Three of these stand between a holding brake's magnet and its fixed plate, so 9,000 are needed a year. They set the room for an armature 7.5 mm thick, a lined friction disc of 5 mm and a working gap of 0.2 mm; shims of 0.2 to 0.8 mm are added at assembly to correct it. An M5 screw runs through each. The armature slides on them with notches 10.4 mm wide at 68 mm radius, and puts up to 45 N m on the three together; the fixed plate adds as much at their far ends. It must not stick to them when the magnet is on.

The sum of 7.5, 5 and 0.2 mm is 12.7 mm. Taking off a middle shim of 0.5 mm gives a length of 12.2 mm, so the assembler can correct by 0.3 mm either way.

A diameter of 10 mm leaves 0.4 mm in the notch, enough for the armature to slide. If a single spacer took all the armature's torque, it would carry 45 / 0.068 = 660 N, or about 9 MPa on 7.5 × 10 mm of projected area. The 5.3 mm bore fits the M5 screw closely and leaves a 2.35 mm wall to take its clamping force, whose friction carries the plate's share.

The material is stainless 303. It is practically non-magnetic, so the armature is not drawn sideways against it, and it turns easily from bar. Both ends are faced to length, and 0.3 mm chamfers on the outer edges and on the bore's keep burrs out of the measured stack. If the bore's edges were left sharp, a burr there would hold the shim or the magnet off and falsify the gap. The chamfers leave a flat 1.75 mm wide at each end for the clamping force.

CAD program (FreeCAD, mm):

```python
"""Brake spacer."""

import FreeCAD as App
import Part
from FreeCAD import Vector

BRAKE_GAP = 0.2
ARMATURE_T = 7.5
DISC_T = 2
LINING_T = 1.5
SPACER_D = 10
SPACER_BORE = 5.3
SPACER_EDGE = 0.3
SHIM_T = 0.5
SPACER_L = BRAKE_GAP + ARMATURE_T + DISC_T + 2 * LINING_T - SHIM_T

spacer = Part.makeCylinder(SPACER_D / 2, SPACER_L)
bore = Part.makeCylinder(SPACER_BORE / 2, SPACER_L + 2, Vector(0, 0, -1))
spacer = spacer.cut(bore)
circles = [e for e in spacer.Edges if isinstance(e.Curve, Part.Circle)]
result = spacer.makeChamfer(SPACER_EDGE, circles)  # the bore's edges too

Part.show(result)
```
